A motor's angle sensor sits on a round board behind the shaft. This part holds the board at the right distance and on centre. Heights run rearward from the rear plate's seat; angles are round the shaft.

- Seat: flat face in a 30 H8 recess, 4.8 mm deep, with M2 threads at radius 12.2, at 30°, 150° and 280°.
- Board: 30 mm across, 1.6 mm thick, its face at 15.5 mm. It has 2.2 mm holes over the threads, and 1.6 mm holes at radius 12.7, at 60° and 180°.
- Bearing retainer on the plate: a 19.4 mm disc with three lobes, 5 mm wide, out to radius 14.7, at 90°, 210° and 330°; their screw heads reach a height of 2.8 mm.
- Turning hub in the middle: 11.5 mm across.
- The board must fit one way only.
- 85 °C, vibration; 30,000 a year.

The distance to the sensor has to stay put at 85 °C under clamped screws, which calls for a stiff plastic that creeps little: PPS with 40% glass, moulded.

The mount is an open ring, 29.9 mm across at its foot, so it centres in the recess with 0.1 mm of play. The wall is 1.25 mm thick and leans by 0.6° to leave the mould.

Three posts, 4.6 mm at the foot, stand over the threads. Long M2 screws pass through board and posts into the plate, so most of the clamping force runs straight through the posts. Their uneven angles allow one position only.

The screw holes have too much play to centre the sensor. Two 1.5 mm pegs do that in the board's 1.6 mm holes.

Three notches in the foot, 5.8 mm wide and 3.4 mm high, straddle the retainer's lobes and clear the screw heads by 0.6 mm.

The part in CadQuery (millimetres):

```python
"""Encoder mount. z = 0 is its foot, on the rear plate's seat; z points forward along the shaft, so heights run toward -z. Angles run counterclockwise as seen from the front."""

import math
import cadquery as cq

FINE_DRAFT = 0.6
LEAD_IN = 0.3
CORE_DRAFT = 4
ENCODER_SEAT_D = 30
RETAINER_ANGLES = (90, 210, 330)
M2_CLEAR = 2.2
MOUNT_H, MOUNT_WALL, MOUNT_PLAY, MOUNT_POST_D = 15.5, 1.25, 0.1, 4.6
MOUNT_NOTCH_W, MOUNT_NOTCH_H = 5.8, 3.4  # over the retainer's lobes and screws
MOUNT_SCREW_R = 12.2
MOUNT_ANGLES = (30, 150, 280)
PEG_D = 1.5
PEG_H = 1.6
PEG_R = 12.7
PEG_ANGLES = (60, 180)
PEG_POST_D = 2.8


def polar(radius, angle):
    return radius * math.cos(math.radians(angle)), radius * math.sin(math.radians(angle))


def lean(depth, angle):
    return depth * math.tan(math.radians(angle))


MOUNT_SCREWS = [polar(MOUNT_SCREW_R, a) for a in MOUNT_ANGLES]
PEGS = [polar(PEG_R, a) for a in PEG_ANGLES]


def cones(spots, front_r, foot_r):
    """Cones over the mount's full height, front_r at its front and foot_r at its foot."""
    cone = cq.Solid.makeCone(front_r, foot_r, MOUNT_H)
    return (
        cq.Workplane("XY", origin=(0, 0, -MOUNT_H))
        .pushPoints(spots)
        .eachpoint(lambda loc: cone.moved(loc), useLocalCoordinates=True)
    )


def mount_notch(angle):
    return (
        cq.Workplane("XY", origin=(ENCODER_SEAT_D / 2, 0, 0))
        .rect(4 * MOUNT_WALL, MOUNT_NOTCH_W)
        .extrude(-MOUNT_NOTCH_H, taper=CORE_DRAFT)
        .rotate((0, 0, 0), (0, 0, 1), angle)
    )


radius, taper = (ENCODER_SEAT_D - MOUNT_PLAY) / 2, lean(MOUNT_H, FINE_DRAFT)
room = radius - MOUNT_WALL
mount = (
    cq.Workplane("XZ")
    .polyline([(room, 0), (radius, 0), (radius - taper, -MOUNT_H), (room - taper, -MOUNT_H)])
    .close()
    .revolve(360, (0, 0, 0), (0, 1, 0))
)
for spots, post_d in ((MOUNT_SCREWS, MOUNT_POST_D), (PEGS, PEG_POST_D)):
    mount = mount.union(cones(spots, post_d / 2 + taper, post_d / 2))
mount = mount.edges().filter(lambda e: e.geomType() not in ("LINE", "CIRCLE")).fillet(0.6)
mount = mount.cut(cones(MOUNT_SCREWS, M2_CLEAR / 2, M2_CLEAR / 2 + taper))

pegs = cq.Workplane("XY", origin=(0, 0, -MOUNT_H)).pushPoints(PEGS).circle(PEG_D / 2).extrude(-PEG_H)
mount = mount.union(pegs).edges("<Z").chamfer(LEAD_IN)
for angle in RETAINER_ANGLES:
    mount = mount.cut(mount_notch(angle))

result = mount
```
